- A low shelf at the back of a small tracked robot, for a battery or sensors that the owner fixes with M3 screws.
- 300 a year, used indoors and handled by pupils.
- Datum: centre line above the middle axle; x across, y to the rear, mm.
- It hangs between two side walls with inner faces at x ±66 and outer faces at ±68.
- The bottom edge of each wall has a notch for it from y 73.85 to 83.15, up to z 59 above the floor. The shelf's underside is at z 57.5.
- The walls' bottom edges end at y 85; the shelf may reach y 120.
- Load: 5 N anywhere on it, so also at its rear edge.

The shelf is held only near its front and overhangs the walls, so I check it both ways. Across the width, the weakest section runs through a lengthwise slot 27.5 mm from the middle, which leaves 10.5 mm of the 34.5 mm depth, or 3.9 mm³ in 1.5 mm sheet. There 5 N gives 136 N mm, so about 35 MPa. At the rear edge, 5 N × 28 mm twists the tabs by 140 N mm, about 23 MPa even if one takes it all. Stainless 304 of 1.5 mm is ample.

It is a flat laser-cut blank, tumbled, with a 9 mm tab on each side that is welded into the wall.

The shelf ends at y 106.5, with its rear corners cut off at a slant so that no square corner sticks out behind the robot. Four cross slots, 42 mm long and 3.2 mm wide, and a lengthwise slot on each side let M3 screws sit where the owner's part needs them. Two windows and two 6 mm holes fill the outer areas.

The model, in CadQuery:

```python
"""Tray: the shelf. z = 0 is its underside, which is 57.5 above the floor; x and y are the chassis's."""

import cadquery as cq

FRAME_W = 136
SHEET = 1.5  # thickness of the shelf
SIDE_T = 2  # thickness of the side walls
SLOT_W = 3.2
FRAME_OUT = FRAME_W / 2
FRAME_IN = FRAME_OUT - SIDE_T
TRAY_FRONT = 72
TRAY_REAR = 106.5
TRAY_CLIP = (45.5, 96)
TRAY_TAB = (74, 83)
TRAY_SLOT_YS, TRAY_SLOT_L = (78, 84, 93.5, 99.5), 42
TRAY_SIDE_SLOT = (27.5, 89, 24)
TRAY_WINDOW = (48, 84, 26, 13.5, 3.5)
TRAY_BORE = (42.5, 99.5, 6)


def mirrored(points):
    """The points, and those off the middle once more on the other side."""
    return [*points, *((-p[0], *p[1:]) for p in reversed(points) if p[0])]


def clipped(x, y, w, l, clip):
    """A window with chamfered corners."""
    return cq.Workplane("XY").center(x, y).rect(w, l).extrude(SHEET).edges("|Z").chamfer(clip)


front, rear = TRAY_TAB
tray = (
    cq.Workplane("XY")
    .polyline(mirrored([(FRAME_IN, TRAY_FRONT), (FRAME_IN, front), (FRAME_OUT, front), (FRAME_OUT, rear), (FRAME_IN, rear),
                        (FRAME_IN, TRAY_CLIP[1]), (TRAY_CLIP[0], TRAY_REAR)]))
    .close()
    .extrude(SHEET)
    .pushPoints([(0, y) for y in TRAY_SLOT_YS])
    .slot2D(TRAY_SLOT_L, SLOT_W)
    .cutBlind(SHEET)
    .pushPoints(mirrored([TRAY_SIDE_SLOT[:2]]))
    .slot2D(TRAY_SIDE_SLOT[2], SLOT_W, 90)
    .cutBlind(SHEET)
    .pushPoints(mirrored([TRAY_BORE[:2]]))
    .circle(TRAY_BORE[2] / 2)
    .cutBlind(SHEET)
)
for window in mirrored([TRAY_WINDOW]):
    tray = tray.cut(clipped(*window))

result = tray
```
